The 400 V stems of a transformer pass through its 6 mm mild steel cover. Alternating current of 455 A in each phase stem would heat a steel ring closed round it. This part fills an opening in the cover and carries the four bushings.

- From the neutral, the phases follow in one line at 124, 289 and 454 mm.
- Porcelain spigots pass through: 43 mm for the phases, 34 mm for the neutral, each up to 3% oversize from firing.
- The phase bushings' feet are 89 mm across and seal on 84 mm gaskets, which need a flat face clear of any joint.
- Other fittings limit the opening to 70 mm either side of the line, and 65 mm beyond the end stems.
- Oil pressure below reaches 35 kPa; a stiffener, of stainless steel too, crosses under the part at 371.5 mm. Cables may pull 250 N sideways, 223 mm above the cover.
- Outdoors; it must be oil-tight.
- 600 a year.

Stainless steel 304 is practically non-magnetic, so the field round each stem finds no steel ring to heat. It can also be welded to the mild steel cover.

One plate takes all four stems. The three phase currents and the neutral's add up to zero, so the steel cover round the whole group encloses almost no net current. Four separate discs would leave steel bridges between the stems, and four seams to weld.

The plate is 110 mm wide and 564 mm long, which puts its edge 55 mm from the outer stems and from their line. A gasket's rim lies at 42 mm, so 13 mm stay between it and the weld. Corners of 12 mm radius let the weld run round without a stop.

At 6 mm it is flush with the cover on both faces and leaves no ledge for rain. The holes are 45 and 36 mm: the largest porcelain, 44.3 and 35.0 mm, still enters. Outline and holes are laser cut together, which holds their spacing.

CAD program (FreeCAD, mm):

```python
"""Cover insert. Stainless, so that no steel ring closes round a stem that carries 455 A.

The origin is the middle of the plate's underside: the neutral's hole lies at y = -227, and the phases follow toward +y.
NEUTRAL_Y and INSERT_Y count from the middle phase.
"""

import FreeCAD as App
import Part
from FreeCAD import Vector

COVER_T = 6
INSERT_W = 110
INSERT_R = 12
LV_PITCH = 165
NEUTRAL_Y = -289
LV_HOLE = 45
N_HOLE = 36
PHASES = (-1, 0, 1)
INSERT_L, INSERT_Y = LV_PITCH - NEUTRAL_Y + INSERT_W, (LV_PITCH + NEUTRAL_Y) / 2


def flat(length, width, thickness, holes=(), hole=0, corner=0):
    """A bar or plate that lies on z = 0."""
    part = Part.makeBox(length, width, thickness, Vector(-length / 2, -width / 2, 0))
    if corner:
        uprights = [e for e in part.Edges if e.BoundBox.ZLength > thickness / 2]
        part = part.makeFillet(corner, uprights)
    for x, y in holes:
        part = part.cut(Part.makeCylinder(hole / 2, thickness, Vector(x, y, 0)))
    return part


part = flat(INSERT_W, INSERT_L, COVER_T, [(0, p * LV_PITCH - INSERT_Y) for p in PHASES], LV_HOLE, INSERT_R)
part = part.cut(Part.makeCylinder(N_HOLE / 2, COVER_T, Vector(0, NEUTRAL_Y - INSERT_Y, 0)))

result = part
Part.show(result)
```
